The electrics box of a tracked vineyard sprayer robot hangs ahead of its deck on two brackets, one at each front corner. Design that bracket; 300 are needed a year.

Datum: the deck's front outer top corner.
- The deck's side rail is 40 mm high, with a flat outer face that runs back from the datum.
- The box's flat rear wall stands 25 mm ahead of the datum, square to the rail.
- Two M10 bolts come through that wall from inside the box, 53 mm inboard, 25 and 95 mm below the datum. They reach 18 mm beyond the wall's rear face, and nobody can hold a nut behind it.
- The box weighs 40 kg, shared by two brackets, with its centre 90 mm ahead of the wall. Allow jolts of 3 g.
- Nothing may rise above the deck or stand out more than 10 mm beyond the rail.
- Mud, spray and hosing.

The bolts sit inboard of the rail and reach below it, so the bracket is an angle: one leg on the rail's outer face, one across the front. I laser-cut it from 5 mm S235 and bend it once. The side leg laps the rail by 80 mm for its weld. The front leg's rear face lies 20 mm ahead of the deck, which leaves room for weld nuts and the bolts' ends.

It is 120 mm high, flush with the deck, with each 11 mm hole 25 mm from an edge. At 3 g a bracket carries 590 N. Acting 90 mm ahead, over bolts 70 mm apart, that pulls the upper one with 590 x 90 / 70 = 760 N. The lever to the bend is 48 mm, and half the height resists: 760 x 48 / (60 x 5² / 6) = 146 MPa, below the yield of 235. The holes lie symmetrically, so the same piece turned over serves the other side.

CAD program (FreeCAD, mm):

```python
"""Nose hanger, the right-hand one: x to the right from the robot's middle, y forward, z up from the bracket's mid-height.
The deck's front outer top corner lies at (525, 830, 60); HANGER_Z and HANGER_BOLT_Z are heights above the ground."""

import math

import FreeCAD as App
import Part
from FreeCAD import Vector

AFT = Vector(0, -1, 0)
CLEAR = {3: 3.4, 4: 4.5, 5: 5.5, 6: 6.6, 8: 9, 10: 11, 12: 13.5, 20: 22}  # clearance holes, ISO 273
DECK_X = 525
NOSE_Y = 855
HANGER_T, HANGER_Y, HANGER_Z, HANGER_BOLT_X, HANGER_BOLT_Z = 5, 750, (320, 440), 472, (345, 415)

high, x = HANGER_Z[1] - HANGER_Z[0], DECK_X + HANGER_T
end_x = HANGER_BOLT_X - 28
bottom = -high / 2
r_in, r_out = HANGER_T, 2 * HANGER_T  # bend radii
bend = Vector(x - r_out, NOSE_Y - r_out, bottom)
diagonal = Vector(math.sqrt(0.5), math.sqrt(0.5), 0)

# Section of the bent sheet
p1 = Vector(x, HANGER_Y, bottom)
p2 = bend + Vector(r_out, 0, 0)
p3 = bend + Vector(0, r_out, 0)
p4 = Vector(end_x, NOSE_Y, bottom)
p5 = Vector(end_x, NOSE_Y - HANGER_T, bottom)
p6 = bend + Vector(0, r_in, 0)
p7 = bend + Vector(r_in, 0, 0)
p8 = Vector(x - HANGER_T, HANGER_Y, bottom)
section = Part.Wire([
    Part.LineSegment(p1, p2).toShape(),
    Part.Arc(p2, bend + diagonal * r_out, p3).toShape(),
    Part.LineSegment(p3, p4).toShape(),
    Part.LineSegment(p4, p5).toShape(),
    Part.LineSegment(p5, p6).toShape(),
    Part.Arc(p6, bend + diagonal * r_in, p7).toShape(),
    Part.LineSegment(p7, p8).toShape(),
    Part.LineSegment(p8, p1).toShape(),
])
hanger = Part.Face(section).extrude(Vector(0, 0, high))

for z in HANGER_BOLT_Z:
    start = Vector(HANGER_BOLT_X, NOSE_Y, z - sum(HANGER_Z) / 2)
    hanger = hanger.cut(Part.makeCylinder(CLEAR[10] / 2, HANGER_T, start, AFT))

result = hanger
Part.show(result)
```
